- Outer cover of a small surgical robot's body. It is what the entry port seals on and what the table clamp holds.
- Datum: centre of the underside, Z up, Y to the back.
- Inside: a metal frame 42.2 mm wide, from y −11.6 to 16.1, z 3 to 86; boards above it.
- Camera guide tube, 6 mm, upright at y −15.3. Its foot is cut on a slope from y −11 at z 0 to y −19.7 at z 11, and the cover follows it.
- A floor closes z 0 to 3. Its tongue, 3.8 mm wide, rises to z 6 behind the guide.
- A cap sits at z 174, with a spigot inside the cover. Two cheeks on it, 17 mm wide, reach down to z 161.5 and back the side walls behind the clamp.
- Clamp ribs on both sides at z 163.5 and 169.5, just under 4 mm high and 16 mm long, biting 0.4 mm.
- Port: 52 mm round, wants a smooth convex skin.
- Load: 4.5 N m of bending at the clamp, from both arms' payloads and the robot's own weight. Wet outside.
- 50 a year.

Fifty covers a year do not pay for a mould 174 mm deep, so this one is sintered in PA12, standing upright. As sintered, the skin is grainy, about Ra 10 µm, and takes up fluid, which suits neither the port's lip nor the wet. So the cover is vapour-smoothed to Ra 2 µm or better before it is bonded, which also closes the pores in its skin. Glue holds poorly on a smoothed face, so the guide's bore and the inside of both ends are then roughened with abrasive paper where they are glued; the outside is left smooth.

The section wraps what is inside. The frame sets 45 mm of width and the back at y 17.5, with a 1.2 mm wall and 0.2 mm of play. The guide tube sets the nose at y −19.7, which leaves 1.35 mm in front of its bore. Rounded arcs join them, so the port's lip meets no hollow. Taken as a 40 mm round tube, the wall sees 4,500 / (π × 20² × 1.2) = 3 MPa.

Up to z 17 the nose is solid, with a 6.1 mm bore to which the guide is bonded. A 4 mm slit behind the bore takes the floor's tongue, and the foot is cut on the guide's slope. The clamp's notches are 4 × 16 mm and 0.4 mm deep. They leave 0.8 mm of wall, which the cap's cheeks back from inside.

The part in build123d (millimetres):

```python
"""Body shell. Bonded to the top cap: with the cap's two screws out and the floor's silicone cut, both slide up along the robot's cable, which leaves through the cap, and bare the boards and drives."""

import math
from collections import namedtuple
from build123d import *

LEFT, RIGHT = -1, 1
SIDES = (LEFT, RIGHT)
UP = (0, 0, 1)
LEAD = 0.3


def polar(origin, distance, angle):
    return origin[0] + distance * math.cos(math.radians(angle)), origin[1] + distance * math.sin(math.radians(angle))


BODY_W, BODY_NOSE, BODY_BACK, BODY_CORNER, BODY_L = 45, -19.7, 17.5, 10.5, 174
BODY_ARCS = ((10, 13), (30, 40))  # radius and end angle of the ridge and of the cheek beside it
BODY_WALL = 1.2
SLOPE_FOOT, SLOPE_TOP = -11, 11  # camera exit: where it meets the underside, and its height at the ridge
CLAMP_NOTCHES, NOTCH_W, NOTCH_H, NOTCH_DEPTH = (163.5, 169.5), 16, 4, 0.4  # for the table-rail clamp
NOSE_H = 17
NOSE_BACK = -12.2
CAMERA_Y = -15.3
SLIT_W = 4
GUIDE_D = 6
SLOPE_LEAN = (BODY_NOSE - SLOPE_FOOT) / SLOPE_TOP


def drill_point(d):
    return d / 2 / math.tan(math.radians(59))


Round = namedtuple("Round", "outside inside", defaults=(None,))


def turned(shape, on=Plane.XY, mode=Mode.ADD):
    """Revolves an outline about the Z of a plane."""
    inside = shape.inside or [(0, shape.outside[0][1]), (0, shape.outside[-1][1])]
    corners = [*shape.outside, *inside[::-1]]
    corners = [p for p, q in zip(corners, corners[1:] + corners[:1]) if math.dist(p, q) > 1e-6]
    revolve(Face(Wire.make_polygon([on.from_local_coords((r, 0, z)) for r, z in corners])), Axis(on.origin, on.z_dir), mode=mode)


def bore(at, way, *lengths, lead=LEAD, point=False, through=False):
    """A stepped hole through (diameter, depth) steps, with a lead-in; through: one at the far end as well."""
    outline, start = [], 0
    for d, depth in lengths:
        outline, start = outline + [(d / 2, start), (d / 2, depth)], depth
    (first, _), (last, _) = outline[0], outline[-1]
    if lead:
        outline[:1] = [(first + lead, 0), (first, lead)]
    if through and lead:
        outline[-1:] = [(last, start - lead), (last + lead, start)]
    if point:
        outline.append((0, start + drill_point(2 * last)))
    turned(Round(outline), Plane(at, z_dir=way), Mode.SUBTRACT)


def slab(x, y, z, mode=Mode.SUBTRACT):
    """A block between two values on each axis."""
    (x0, x1), (y0, y1), (z0, z1) = sorted(x), sorted(y), sorted(z)
    with Locations(((x0 + x1) / 2, (y0 + y1) / 2, (z0 + z1) / 2)):
        Box(x1 - x0, y1 - y0, z1 - z0, mode=mode)


def window(x, y, radius):
    """A rounded rectangle between two values on each axis."""
    with BuildSketch() as outline:
        with Locations((sum(x) / 2, sum(y) / 2)):
            RectangleRounded(abs(x[1] - x[0]), abs(y[1] - y[0]), radius)
    return outline.sketch


def body_section(inset=0, z=0):
    """Egg-shaped, with a rounded ridge in front."""
    with BuildSketch() as section:
        with BuildLine():
            point, start = (0, BODY_NOSE), 0
            for radius, end in (*BODY_ARCS, (None, 90)):
                radius = radius or (BODY_W / 2 - point[0]) / (1 - math.sin(math.radians(start)))
                centre = polar(point, radius, 90 + start)
                if start:
                    for side in SIDES:
                        ThreePointArc(*[(side * x, y) for x, y in (polar(centre, radius - inset, a - 90) for a in (start, (start + end) / 2, end))])
                else:
                    ThreePointArc(*[polar(centre, radius - inset, a - 90) for a in (-end, 0, end)])
                point, start = polar(centre, radius, end - 90), end
            corner = [polar((BODY_W / 2 - BODY_CORNER, BODY_BACK - BODY_CORNER), BODY_CORNER - inset, a) for a in (0, 45, 90)]
            for side in SIDES:
                Line((side * corner[0][0], point[1]), (side * corner[0][0], corner[0][1]))
                ThreePointArc(*[(side * x, y) for x, y in corner])
            Line(corner[2], (-corner[2][0], corner[2][1]))
        make_face()
    face = section.face()
    return Plane.XY.offset(z) * (face if face.normal_at().Z > 0 else -face)


def camera_exit():
    """The wedge that the sloped exit takes off the ridge."""
    with BuildSketch(Plane.YZ) as wedge:
        Polygon((SLOPE_FOOT, 0), (SLOPE_FOOT + 20 * SLOPE_LEAN, 20), (SLOPE_FOOT + 20 * SLOPE_LEAN - 5, 0), align=None)
    return wedge.sketch


with BuildPart() as notches:
    for z in CLAMP_NOTCHES:
        extrude(body_section(-1, z - NOTCH_H / 2), NOTCH_H)
    extrude(body_section(NOTCH_DEPTH), BODY_L, mode=Mode.SUBTRACT)
    slab((-BODY_W, BODY_W), (-NOTCH_W / 2, NOTCH_W / 2), (0, BODY_L), Mode.INTERSECT)
with BuildPart() as shell:
    extrude(body_section() - body_section(BODY_WALL), BODY_L)
    extrude(body_section() & window((-BODY_W, BODY_W), (NOSE_BACK, -BODY_W), 1), NOSE_H)  # holds the camera's guide
    extrude(camera_exit(), BODY_W, both=True, mode=Mode.SUBTRACT)
    add(notches.part, mode=Mode.SUBTRACT)
    bore((0, CAMERA_Y, 0), UP, (GUIDE_D + 0.1, NOSE_H), lead=0)
    slab((-SLIT_W / 2, SLIT_W / 2), (CAMERA_Y, NOSE_BACK), (0, NOSE_H))

# Sintered in PA12, then vapour-smoothed to Ra 2 µm or better; only the glued faces inside are roughened again
result = shell.part
```
